A small circuit board for liquid level sensing rides on the back of a moving mast, within reach of solvent drops. Design its cover.

Positions are from the board's centre, y upward, and heights from its underside.

- Board: 24 x 56 mm, 1.6 thick, standing 1.5 mm off the mast on two nuts. The mast's right edge is at x = 9, so the board overhangs it by 3 mm.
- M2.5 x 12 screws at (-3, -16) and (-3, 21) go through cover and board into these nuts. Each also holds a cable clip, 2 mm thick, on the cover's outside, 4.5 to 6 mm above the board's face.
- At least 4 mm free height over the components.
- Leads leave sideways at y = -13 on the right (2.5 mm thick) and at y = -6 on the left (1.1 mm), and upward at x = 6 (1.2 mm). Two flat cables come from below.
- The cover must go on after the leads are plugged in.
- It must be light, and must not conduct.
- 150 a year.

Drops come from above and from the side, while the cables come from below. So the hood has a roof and three walls, and its lower end is open.

It is printed from PA12 powder, lying on its roof. The material insulates and suits thin walls, and no tool is needed for 150 a year. Walls and roof are 1.2 mm thick, with 0.3 mm of play round the board. The rims end 0.3 mm above the mast, so the hood never rests on them. Only the right wall stands beside the mast, 3.3 mm beyond its edge, and reaches 1.2 mm past the board's underside.

The screws' force must not bend the roof. Two posts, 5.4 mm across, stand on the board and carry the clips 5.4 mm above its face. This leaves 4.2 mm of free height, and the 12 mm screws reach 3 mm past the board.

Each lead has its own notch, only 1 mm wider than the lead, as one of 6 to 8 mm would admit splashes from the side. The notches are open toward the mast, so the hood drops over leads that are already plugged in. A splash straight at a notch can still pass beside its lead.

The top wall has no notch. One 7 mm wide would leave a hole 4.2 mm high right over a socket, and its lead would guide drops into it. So the hood reaches 8 mm further up than the board needs, with its top wall closed. Under it the upper lead turns to the right, at a radius of 4 mm, over three times its thickness, and leaves through a notch in the right wall at y = 32. Above the board's edge, a gap of 3.3 x 8.3 mm between the mast and the right wall stays open toward the front, and a splash along the mast's side can still enter there.

A lead that rises must first hang below its notch, so that drops fall off there. This is asked of the wiring's designer: loops 10 mm deep in the upper and the left lead, which need about 40 and 20 mm more length.

CAD program (OpenSCAD, mm):

```openscad
// Board hood.

$fn = 96;
eps = 0.01;

CLEAR = 2.9;  // clearance hole for M2.5
BOARD_T = 1.6;
MAST_BOARD_SIZE = [24, 56];
MAST_BOARD_HOLES = [[-3, -16], [-3, 21]];
MAST_SPACER = 1.5;
MOTOR_SOCKET = [8.5, -13];
NEEDLE_SOCKET = [-8.5, -6];
HOOD_WALL = 1.2;
HOOD_PLAY = 0.3;
HOOD_H = 5.4;
HOOD_RISE = 8;  // room above the board, where the switch's lead turns to the right
SWITCH_NOTCH_Y = 32;
MOTOR_LEAD = 2.5;
SWITCH_LEAD = 1.2;
NEEDLE_LEAD = 1.1;
NOTCH_PLAY = 1;
BOSS_D = 5.4;

width = MAST_BOARD_SIZE[0] + 2 * HOOD_PLAY;
length = MAST_BOARD_SIZE[1] + 2 * HOOD_PLAY;
top = BOARD_T + HOOD_H;
bottom = HOOD_PLAY - MAST_SPACER;
inside = [bottom - eps, top - HOOD_WALL];

function span(middle, size) = [middle - size / 2, middle + size / 2];

// A rectangle extruded between limits, its corners rounded to r about z.
module block(x, y, z, r = 0) {
    translate([x[0], y[0], z[0]])
        linear_extrude(z[1] - z[0])
            offset(r = r) offset(delta = -r)
                square([x[1] - x[0], y[1] - y[0]]);
}

difference() {
    union() {
        difference() {
            block(span(0, width + 2 * HOOD_WALL),
                  [-length / 2 - HOOD_WALL, length / 2 + HOOD_RISE + HOOD_WALL],
                  [bottom, top], 1.5);
            block(span(0, width), [-length, length / 2 + HOOD_RISE], inside);  // open below, for the flat cables
            block([0, width], span(MOTOR_SOCKET[1], MOTOR_LEAD + NOTCH_PLAY), inside);
            block([-width, 0], span(NEEDLE_SOCKET[1], NEEDLE_LEAD + NOTCH_PLAY), inside);
            block([0, width], span(SWITCH_NOTCH_Y, SWITCH_LEAD + NOTCH_PLAY), inside);  // sideways, as the top wall keeps drops out
        }
        for (p = MAST_BOARD_HOLES)
            translate([p[0], p[1], BOARD_T])
                cylinder(d = BOSS_D, h = HOOD_H);
    }
    for (p = MAST_BOARD_HOLES)
        translate([p[0], p[1], BOARD_T - eps])
            cylinder(d = CLEAR, h = HOOD_H + 2 * eps);
}
```
